A 4 mm cable loom leaves a hollow joint drive through its circuit board and cap, and turns 90° at once on a centreline radius of 12 mm. Design the guide that keeps it off sharp and moving edges.

Measure from the board's outer face, outward positive:

- The board is 1.6 mm thick, with a 7 mm bore. Its face is free of components out to 9 mm diameter; beyond that they stand up to 3 mm high.
- Inside the bore a thin steel tube turns with the joint. Its own bore is 6.0 mm, and it ends at −1.0 mm.
- The cap's inner face lies at +4.2 mm. The cap is 1.2 mm thick and has a 16 mm hole on the same axis.

The guide must stand still while the loom twists and slides through it, indoors and without lubricant. The cap goes on after it. We need 80 a year.

The loom rubs here whenever the joint turns, so I turn the bush from acetal, which slides dry and doesn't cut insulation.

Its bore is 5.4 mm: 1.4 mm more than the loom, but narrower than the turning tube's 6.0 mm, so the loom is held off the tube's edge. At the outer end the bore opens in a 4 mm radius for the 90° turn.

Board and cap hold it without screws. A 6.8 mm spigot enters the board by 0.6 mm, which leaves 0.4 mm to the tube. An 8.4 mm foot stands on the component-free ring. A 19 mm flange, 1 mm thick, lies behind the cap, and a 15.9 mm neck fills the cap's hole. The flange's underside is 3.2 mm above the board, clear of the components.

All its steps are round, so two chuckings finish it.

The part in CadQuery (millimetres):

```python
"""Cable bush. Caught between board and cap, it stands still. It is narrower than the cable tube, and leads the loom out over a rounded mouth.
The board's outer face lies at z = -51.6, and outward is -z."""

import math
import cadquery as cq

BOARD = 1.6
BOARD_GAP = 2
CAP_T = 1.2
BUSH_BORE, BUSH_MOUTH, BUSH_SPIGOT, BUSH_FOOT, CAP_HOLE = 5.4, 4, 0.6, 8.4, 16  # the bush: bore, radius of the mouth, depth in the board, diameter of the foot; then the cap's hole

# z is the drive's axis; the reducer's case ends at z = 0, and the motor lies below
case = 19  # its length
stack = 8  # the stator's length
coil = 3.5  # overhang of the windings
width = 5  # of the 6800 bearing
bore = 7  # for cables
floor = 6  # of the motor housing
cap = 5.4  # height of the cover over the board

z_floor = -case - floor
z_stack = z_floor - 1 - coil
z_rear = z_stack - stack - coil - 1
z_shield = z_rear - width - 1
z_board = z_shield - BOARD_GAP
z_end = z_board - BOARD - cap

r, top, ceiling = BUSH_BORE / 2, z_board - BOARD, z_end + CAP_T
spigot, neck, flange = bore / 2 - 0.1, CAP_HOLE / 2 - 0.05, CAP_HOLE / 2 + 1.5
mouth_mid = BUSH_MOUTH * (1 - math.sqrt(0.5))

bush = (
    cq.Workplane("XZ")
    .moveTo(r + BUSH_MOUTH, z_end)
    .threePointArc((r + mouth_mid, z_end + mouth_mid), (r, z_end + BUSH_MOUTH))
    .lineTo(r, top + BUSH_SPIGOT - 0.2)
    .lineTo(r + 0.2, top + BUSH_SPIGOT)
    .lineTo(spigot - 0.2, top + BUSH_SPIGOT)
    .lineTo(spigot, top + BUSH_SPIGOT - 0.2)
    .lineTo(spigot, top)
    .lineTo(BUSH_FOOT / 2, top)
    .lineTo(BUSH_FOOT / 2, ceiling + 1)
    .lineTo(flange - 0.2, ceiling + 1)
    .lineTo(flange, ceiling + 1 - 0.2)
    .lineTo(flange, ceiling)
    .lineTo(neck, ceiling)
    .lineTo(neck, z_end + 0.4)
    .lineTo(neck - 0.4, z_end)
    .close()
    .revolve(360, (0, 0), (0, 1))
)

result = bush
```
